This part is the folding foot of a jumping stilt. It stands on a curved sole plate, and the lower end of a bowed leaf spring lies inside it. From the lower pivot, the upper pivot is 154 mm back and 164 mm up; the sole plate's inner face has a 48 mm radius, centred 8 mm forward and 11 mm up. At both pivots a fork, 43.6 mm wide inside, straddles the part on an 11.95 mm sleeve in flanged 12 × 14 mm bushes, whose 1 mm flanges lie in the fork. Inside the part, the spring is up to 34 mm wide and 15 mm thick. It passes in front of the lower pivot and behind the upper one, where a 34 mm long roller bears on it, and a rubber pad must back it up. The ground pushes with 2,700 N, the upper fork with up to 950 N and the lower one with up to 3,000 N. We need 4,000 a year for outdoor use.

A U-channel gives two pivot walls and a floor behind the spring in one piece. It is 35 mm wide inside, which leaves the spring and roller 0.5 mm on each side. With 3 mm walls it is 41 mm outside; the bush flanges make that 43 mm, so it turns freely in the 43.6 mm forks.

5052-H32 sheet bends to a 3 mm inside radius and welds well. The blank is laser-cut, then pressed so that the floor curves at 521 mm radius behind the spring, with room for the pad. The walls' lower edge follows the sole plate's 48 mm radius for the weld.

The 14 mm bush seats are reamed in line after welding, because the weld's heat would pull them out of line. A landing puts up to 1,500 N on each wall's lower seat: 1,500 / (14 × 3) = 36 MPa.

The model, in OpenSCAD:

```openscad
/*
Hoof channel, placed as on the stilt: the toe points to -x, and z is up.

The lower pivot, foot_pivot, is at x = -189, z = 49. The upper pivot is axle;
top_pivot is where the spring's other end is held, far above this part.
*/

$fn = 96;
large_fn = 1440; // for large radii
eps = 0.05;

top_pivot = [0, 848];
foot_pivot = [-189, 49];
sole_centre = [-197, 60];
sheet = 3;
bend_r = 3;
corner = sheet + bend_r;
inner_w = 35; // inside the channel
outer_w = inner_w + 2 * sheet;
seat_d = 14;
roller_d = 16;
foot_angle = 35;
top_angle = 119;
spring_r = 535;
end_t = 10.5;
strip_t = 1;
axle_angle = -40; // round the spring's centre
bracket_depth = 19;
sole_r = 60;
sole_t = 8;
plate_t = 4;
floor_r = 521;
floor_centre = [-454, 466];
floor_arc = [-52.8, -29.8];
hoof_ear = 14;
hoof_neck = [-73, 156];
hoof_top_r = 620;
hoof_toe = -151;

function way(angle) = [cos(angle), sin(angle)];

// Corner between the two straight ends of the spring, at a depth under its hollow face.
function spring_face(depth) =
    let (
        low = foot_pivot + way(foot_angle + 90) * (bracket_depth - depth),
        high = top_pivot + way(top_angle - 90) * (bracket_depth - end_t + depth),
        reach = cross(high - low, way(top_angle)) / sin(top_angle - foot_angle)
    )
    low + way(foot_angle) * reach;

spring_centre = spring_face(-spring_r);
axle = spring_centre + way(axle_angle) * (spring_r - strip_t - roller_d / 2);
plate_r = sole_r - sole_t - plate_t;

// Points of an arc round a centre; first = 1 leaves out the start point.
function arc(centre, r, from, to, first = 0) =
    let (n = ceil(abs(to - from) / 360 * (r > 40 ? large_fn : $fn)))
    [for (i = [first:n]) centre + r * way(from + (to - from) * i / n)];

// Arc from p to q that bulges to the left of its path, without p itself.
function radius_arc(p, q, r) =
    let (
        chord = q - p,
        left = atan2(chord[1], chord[0]) + 90,
        half = asin(norm(chord) / 2 / r),
        centre = (p + q) / 2 - way(left) * r * cos(half)
    )
    arc(centre, r, left + half, left - half, first = 1);

// The web of a channel with its two bends; the web's outside is at x = top,
// and the bends reach eps into the walls.
module u_section(width, top, t, r) {
    half = width / 2;
    flat = width / 2 - t - r;
    root = top - t - r;
    polygon(concat(
        [[root - eps, -half]],
        arc([root, -flat], t + r, -90, 0),
        arc([root, flat], t + r, 0, 90),
        [[root - eps, half], [root - eps, half - t]],
        arc([root, flat], r, 90, 0),
        arc([root, -flat], r, 0, -90),
        [[root - eps, t - half]]
    ));
}

// One wall of the hoof, from y towards -y.
module hoof_wall(y) {
    toe_end = sole_centre + way(hoof_toe) * plate_r;
    ear_front = axle + way(160) * hoof_ear;
    // the neck's arc is tangent to the ear
    neck = hoof_neck - ear_front;
    neck_r = neck * neck / (2 * neck * way(160));

    translate([0, y, 0])
        rotate([90, 0, 0])
            linear_extrude(sheet)
                union() {
                    polygon(concat(
                        arc(floor_centre, floor_r - corner, floor_arc[0], floor_arc[1]),
                        arc(axle, hoof_ear, 55, 160),
                        radius_arc(ear_front, hoof_neck, neck_r),
                        radius_arc(hoof_neck, toe_end, hoof_top_r),
                        [[sole_centre[0], sole_centre[1] - plate_r / 2]]
                    ));
                    // rim
                    polygon(arc(sole_centre, plate_r, hoof_toe, 0));
                }
}

module floor() {
    translate([floor_centre[0], 0, floor_centre[1]])
        rotate([90, 0, 0])
            rotate([0, 0, floor_arc[0]])
                rotate_extrude(angle = floor_arc[1] - floor_arc[0], $fn = large_fn)
                    u_section(outer_w, floor_r, sheet, bend_r, $fn = 96);
}

module seats() {
    for (p = [foot_pivot, axle])
        translate([p[0], 0, p[1]])
            rotate([90, 0, 0])
                cylinder(h = 2 * outer_w, d = seat_d, center = true);
}

difference() {
    union() {
        floor();
        hoof_wall(-inner_w / 2);
        hoof_wall(outer_w / 2);
    }
    seats();
}
```
